The top of an indoor parcel locker is closed against dust and prying hands by three covers, and this is the one at either end, 300 a year. Measured from the machine's middle, it reaches from the seam with the middle cover at 748 mm to the frame's edge at 1,845 mm, and 1,045 mm to the front and back. It rests on 60 mm frame members at 750, 1,250, 1,750 and 1,815 mm and along both sides; M5 threads wait in the frame at 1,100, 1,400 and 1,632 mm along both sides, 1,015 mm from the middle, and along the end at 1,815 mm, ±342, ±642 and ±874 mm from the middle. The wall panels' top flanges lie over these edges and share the screws; nobody stands on it.

The frame supports this cover every 500 mm, and the wall panels' flanges clamp three of its edges, so it needs no folds or ribs of its own. It is a flat DC01 sheet, 1.21 mm thick and 1,096 x 2,088 mm, about 1 mm inside the frame's edges to stay clear of the panels.

The sheet runs on over the member at 1,250 mm, so in the 440 mm between two members it sags only about 0.6 mm under its own weight, which nobody sees at that height. Thicker sheet would add weight to a 22 kg piece that has to be lifted onto the frame.

Twelve 5.5 mm holes let the panels' M5 screws pass, so the roof has no screws of its own. The seam's edge lies loose on its member with 32 mm of bearing. Turned half round, the sheet fits the other end. It is laser-cut and powder coated.

CAD program (FreeCAD, mm):

```python
"""End roof."""

import FreeCAD as App
import Part
from FreeCAD import Vector

SKIN = 1.21
CLEAR = {3: 3.4, 4: 4.5, 5: 5.5, 6: 6.6, 8: 9, 10: 11}  # ISO 273 medium clearance holes
WIDTH = 3700
DEPTH = 2100
COLUMN = 500
WALL_XS = [COLUMN * (k - 3.5) for k in range(8)]
TRIM_T = 3
FACE_X, FACE_Y = WIDTH / 2 - TRIM_T, DEPTH / 2 - TRIM_T
NARROW, WIDE = 532, 984
PANEL_SEAM = WALL_XS[6]
PANEL_SCREW_INSET = 150
SIDE_PANELS = [(s * (PANEL_SEAM + shift), w) for s in (-1, 1) for shift, w in ((-WIDE / 2, WIDE), (NARROW / 2, NARROW))]
MIDDLE_PANEL = (0, NARROW)
END_PANELS = [(0, WIDE), (-(WIDE + NARROW) / 2, NARROW), ((WIDE + NARROW) / 2, NARROW)]
SIDE_SCREW_XS = sorted(c + s * (w / 2 - PANEL_SCREW_INSET) for c, w in [*SIDE_PANELS, MIDDLE_PANEL] for s in (-1, 1))
END_SCREW_YS = sorted(c + s * (w / 2 - PANEL_SCREW_INSET) for c, w in END_PANELS for s in (-1, 1))
ROOF_SEAM = 748
TUBE = 60
FRAME_X, FRAME_Y = FACE_X - 2, FACE_Y - 2
SIDE_Y = FRAME_Y - TUBE / 2
END_X = FRAME_X - TUBE / 2


def both(half):
    return -half, half


part = Part.makeBox(FRAME_X - 1 - ROOF_SEAM, 2 * (FRAME_Y - 1), SKIN, Vector(ROOF_SEAM, -(FRAME_Y - 1), 0))
points = [Vector(x, y, 0) for x in SIDE_SCREW_XS if x > ROOF_SEAM for y in both(SIDE_Y)] + [Vector(END_X, y, 0) for y in END_SCREW_YS]
holes = [Part.makeCylinder(CLEAR[5] / 2, SKIN, p) for p in points]

result = part.cut(holes)
Part.show(result)
```
